Between the two 3 mm plates of a drone's electronics box, 42.5 mm apart, a wall has to close the rear side against spray and dust; it carries no load but its own weight and a 13 g status lamp. Measured from the wall's middle at the lower plate's upper face, both plates have slots 25 × 2.2 mm centred 34 mm to either side, and the arm brackets at its ends leave 177.8 mm between them. The lamp, 26 × 26 mm, is taped to the outside, centred 21 mm up, and its 3.2 mm cable leads straight in behind it; the shop needs 300 a year.

With hardly any load, the wall should be thin, flat and held without screws. I rout it from 2 mm phenolic laminate, which suits the 2.2 mm slots and needs no tooling.

The body is 175 × 42.5 mm, so it fills the height between the plates and leaves about 1.4 mm at each bracket. Two tabs on each long edge, 23 mm wide and 3 mm high, enter the slots and end flush with the plates' outer faces. Once the plates are screwed together, the wall can't come out.

A router can't cut a sharp inner corner, and a rounded one would hold the wall off the plate. So a 2.6 mm round relief sits beside the root of every tab, and the long edges bear fully. The cable's 9 mm hole lies 21 mm up on the middle line, where the lamp covers it.

Fitted dry, the wall wouldn't keep spray and dust out: the 1.4 mm slits at the brackets are open over the full 42.5 mm, and the reliefs, two to a tab, leave eight half-round holes 2.6 mm wide and 1.3 mm high. The slots, 2 mm longer and 0.2 mm wider than the tabs, also let spray and dust past them into the box. So I have the tabs set in neutral-cure silicone sealant, and both slits and all eight holes filled with it once the plates are screwed together. Whoever lifts a plate off later has to cut the sealant and lay it afresh.

CAD program (build123d, mm):

```python
"""Rear wall, drawn lying flat: x runs along it from its middle, y up from the lower plate's upper face, z outward through its thickness."""

from build123d import *

PLATE_T = 3
BOX_H = 42.5
WALL_L = 175
WALL_T = 2
TAB_AT = 34
TAB_L = 23
TAB_RELIEF = 1.3  # reliefs, slots and the slits at both ends are sealed with neutral-cure silicone at fitting
WALL_HOLE_D = 9
LAMP_HOLE = (0, 21)
cable_hole = LAMP_HOLE

with BuildPart() as wall:
    with BuildSketch():
        with Locations((0, BOX_H / 2)):
            Rectangle(WALL_L, BOX_H)
            with Locations((-TAB_AT, 0), (TAB_AT, 0)):
                Rectangle(TAB_L, BOX_H + 2 * PLATE_T)
                with GridLocations(TAB_L + 2 * TAB_RELIEF, BOX_H, 2, 2):
                    Circle(TAB_RELIEF, mode=Mode.SUBTRACT)
        if cable_hole:
            with Locations(cable_hole):
                Circle(WALL_HOLE_D / 2, mode=Mode.SUBTRACT)
    extrude(amount=WALL_T)

result = wall.part
```
